- This is the outer of two legs that hold a fixed front wheel under a lift table's base.
- Datum: the wheel's axle, an M12 bolt.
- The wheel is 125 mm in diameter with a 50 mm hub. The leg's inner face stands 25.6 from the wheel's middle.
- Above: the rail's underside, 98.5 up.
- Inside: a cross tube butts against the leg, from 24 behind the axle to 26 ahead and from 78.5 to 98.5 up.
- Behind: a 9.5 mm thick sill ends 24 behind the axle, just under the rail.
- Outside: a toe guard is welded on, 13 to 42 below the axle. The leg stays within its ends, 66 ahead and behind.
- Load: 2.1 kN upward at the axle, with the table on two wheels and half as much again as its rated load.
- Indoors, on concrete, with knocks from kerbs and pallets.
- Yearly need: 3,000.

The leg takes 2.1 kN from the axle up into the rail, tube and sill, and gives the toe guard something to be welded to.

A flat plate does all this. I use 4.76 mm S235, laser cut with its 12.5 mm axle hole. The bolt bears on it with 2,100 / (12 x 4.76) = 37 MPa, and the 28 mm of plate beside the hole sees 16 MPa, so a stronger steel would gain nothing.

- **Top edge:** 64 mm long, from 24 behind the axle to 40 ahead. It covers the whole end of the cross tube and gives a long weld under the rail.
- **Rear edge:** straight and upright, 24 behind the axle, where the sill meets it.
- **Front edge:** slopes back to 4 mm ahead of the axle at the bottom, as little load goes there.
- **Foot:** ends 34 below the axle, so it overlaps the guard by 21 mm for welding and stays 8 mm above its lower edge.

The model, in CadQuery:

```python
"""Fork leg."""

import cadquery as cq

PLATE5 = 4.76
RAIL_Z = 161
FORK_REAR = 314
FORK_W = 64
FRONT_X = 338
WHEEL_D = 125
AXLE_D = 12
AXLE_Z = WHEEL_D / 2
GUARD_LOW = -42

rear, top, low = FORK_REAR - FRONT_X, RAIL_Z - AXLE_Z, GUARD_LOW + 8

leg = (
    cq.Workplane("XZ")
    .polyline([(rear, low), (4, low), (rear + FORK_W, top - 34), (rear + FORK_W, top), (rear, top)])
    .close()
    .moveTo(0, 0)
    .circle((AXLE_D + 0.5) / 2)
    .extrude(PLATE5 / 2, both=True)
)

result = leg
```
